- A small sliding lever that turns a clamping screw on a bench vise by hand.
- It slides through a 6.3 mm cross hole in the screw's head, which is 16 mm across, and must not fall out at either end.
- Datum: the screw's axis. A wall stands about 15.5 mm away, so when the bar is slid fully out its short end must turn inside that distance.
- The hand pushes with 100 N and must produce about 6.5 N m.
- The bar is slid through at every half turn.
- Dry workshop, bare hands; 8,000 a year at very low cost.

To make 6.5 N m from 100 N, the hand must push about 65 mm from the axis, while the other end stays within 15.5 mm of it. A bar 80 mm long does both: slid out, its short end reaches 12.6 mm and passes the wall by nearly 3 mm.

The bar is 6 mm drawn wire in C45. Bending at the head's edge is 100 N x 57 mm / 21 mm³, about 270 MPa, which drawn C45 takes without hardening.

Screwed-on knobs would cost more than the bar itself. Instead the wire is cropped, tumbled and nickel plated, then its ends are pinched once it is through the head. Each end becomes 3.8 mm thick and 7.5 mm wide, too wide for the 6.3 mm hole. The plating may crack at the pinch, which a dry workshop allows.

The model, in FreeCAD:

```python
"""Lock bar, along x. The origin is the bar's middle, which is 27.4 mm from the screw's axis when the bar is slid fully out."""

import FreeCAD as App
import Part
from FreeCAD import Vector

BAR_D, BAR_L, PINCH_L, PINCH_W, PINCH_T = 6, 80, 5.5, 7.5, 3.8

length = BAR_L - 1.5 * PINCH_L
bar = Part.makeCylinder(BAR_D / 2, length, Vector(-length / 2, 0, 0), Vector(1, 0, 0))
bar = bar.makeChamfer(BAR_D / 4, [e for e in bar.Edges if isinstance(e.Curve, Part.Circle)])

pinches = []
for x in (-(BAR_L - PINCH_L) / 2, (BAR_L - PINCH_L) / 2):
    center = Vector(x, -PINCH_T / 2, 0)
    ellipse = Part.Ellipse(
        center + Vector(0, 0, PINCH_W / 2), center + Vector(PINCH_L / 2, 0, 0), center
    )
    face = Part.Face(Part.Wire([ellipse.toShape()]))
    pinches.append(face.extrude(Vector(0, PINCH_T, 0)))

result = bar.multiFuse(pinches).removeSplitter()
Part.show(result)
```
